At the foot of a tester's upright head, one plate has to close the body, hold the front cover's lower end, steady the lift screw and stop the slide. Build rate: 150 a year.

Zero is the body's lower end, its middle, and its back wall's inner face. The body is 100 mm wide, from 5 mm behind to 37 mm ahead, with M3 threads at x ±46, 33 mm ahead and 1 mm behind. The cover's inner face is 48.5 mm ahead, with M3 screws at x ±15, 4 mm down. That face is flat over the middle 54 mm, then curves back on both sides and ends at x ±36.5, 45.5 mm ahead.

The screw's axis is at x 22, 22 mm ahead. Its 8 mm end carries a floating 8 × 16 × 5 mm bearing, 1 to 6 mm down, then a clip, and ends 9 mm down. A glued rubber ring, 24 mm across, surrounds the screw above the plate; the nut lands on it with up to 600 N. Samples pass below, so stay within 10 mm.

Recess, bearing and clip fit into 8 mm of 6061; the screw's end stands out 1 mm below. From above, a recess 24 mm across and 1 mm deep centres the rubber ring. Below it a 16 mm bore runs out through the underside. The bearing has no shoulder in that bore, so the screw can grow with heat. The clip lies inside the same bore.

When the slide runs onto its stop, the nut pushes the plate away from the body. The screw's axis is off centre, so of the four M3 screws the nearest takes about 300 N of the 600, which is light work for it. Their heads sink 3.5 mm.

The front edge steps out in a nose to 48.5 mm, where two M3 threads at mid-thickness take the cover. I mill it because the bearing's bore must be placed from the same set-up as the screw holes.

The model, in FreeCAD:

```python
"""Bottom plate."""

import math
import FreeCAD as App
import Part
from FreeCAD import Vector

BACK = Vector(0, 1, 0)
DOWN = Vector(0, 0, -1)
BOTH = (-1, 1)
PITCH = {3: 0.5, 4: 0.7, 5: 0.8, 6: 1, 8: 1.25}
CORE = {3: 2.5, 4: 3.3, 5: 4.2, 6: 5, 8: 6.8}
CLEAR = {3: 3.4, 4: 4.5, 5: 5.5, 6: 6.6, 8: 9}
HEAD_ROOM = {3: 6, 4: 7.5, 5: 9.5, 6: 11}
LEAD_IN = 0.5
FAR_BEARING = (8, 16, 5)
BUMPER = (17, 24, 10)
BUMPER_SUNK = 1
BLOCK_SINK = 3.5
HEAD_W = 100
HEAD_PLATE = 8
HEAD_WALL = 5
HEAD_SCREW_X = 46
HEAD_SCREW_YS = (-33, 1)
HEAD_NOSE = 41
Z_COVER_W = 78
Z_COVER_FLAT = 54
Z_COVER_Y = -51
Z_COVER_T = 2.5
Z_COVER_SCREW = 15
Z_SCREW = (22, -22)


def ease(shape, corners, radius):
    """Rounds the upright edges at these corners of the plan."""
    edges = [e for e in shape.Edges
             if any(math.dist((e.CenterOfMass.x, e.CenterOfMass.y), c) < 0.01 for c in corners)]
    return shape.makeFillet(radius, edges)


def drill(shape, points, way, d, depth):
    return shape.cut([Part.makeCylinder(d / 2, depth, p, way) for p in points])


def tap(shape, points, way, m, depth):
    """Blind tapped holes, drilled two pitches deeper than their thread."""
    shape = drill(shape, points, way, CORE[m], depth + 2 * PITCH[m])
    return drill(shape, points, way, m, depth)


def counterbore(shape, points, way, m, through, sink):
    shape = drill(shape, points, way, CLEAR[m], through)
    return drill(shape, points, way, HEAD_ROOM[m], sink)


def seat(shape, points, way, d, depth):
    """A reamed or bored seat with its lead-in."""
    shape = drill(shape, points, way, d, depth)
    return shape.cut([Part.makeCone(d / 2 + LEAD_IN, d / 2, LEAD_IN, p, way) for p in points])


HEAD_SCREWS = [(s * HEAD_SCREW_X, y) for s in BOTH for y in HEAD_SCREW_YS]


def far_seat(shape, at, way, through):
    """The floating bearing's bore under the bumper's recess."""
    shape = drill(shape, [at], way, BUMPER[1], BUMPER_SUNK)
    return seat(shape, [at + way * BUMPER_SUNK], way, FAR_BEARING[1], through - BUMPER_SUNK)


def head_plate(hand):
    """Closes an end of the Z body and carries the cover on its nose. hand: 1 at the top."""
    nose, half = Z_COVER_Y + Z_COVER_T, HEAD_W / 2
    right = [(Z_COVER_FLAT / 2 - 1, nose), (Z_COVER_W / 2 + 1.5, -HEAD_NOSE), (half, -HEAD_NOSE), (half, HEAD_WALL)]
    points = [Vector(x, y, 0) for x, y in right + [(-x, y) for x, y in right[::-1]]]
    plan = Part.Face(Part.makePolygon(points + points[:1]))
    plate = plan.extrude(Vector(0, 0, hand * HEAD_PLATE))
    plate = ease(plate, [(s * right[1][0], -HEAD_NOSE) for s in BOTH], 7.5)
    plate = ease(plate, [(s * half, -HEAD_NOSE) for s in BOTH], 4)
    plate = counterbore(plate, [Vector(x, y, hand * HEAD_PLATE) for x, y in HEAD_SCREWS],
                        Vector(0, 0, -hand), 3, HEAD_PLATE, BLOCK_SINK)
    return tap(plate, [Vector(s * Z_COVER_SCREW, nose, hand * HEAD_PLATE / 2) for s in BOTH], BACK, 3, 7)


plate = head_plate(-1)
plate = far_seat(plate, Vector(*Z_SCREW, 0), DOWN, HEAD_PLATE)

result = plate
Part.show(result)
```
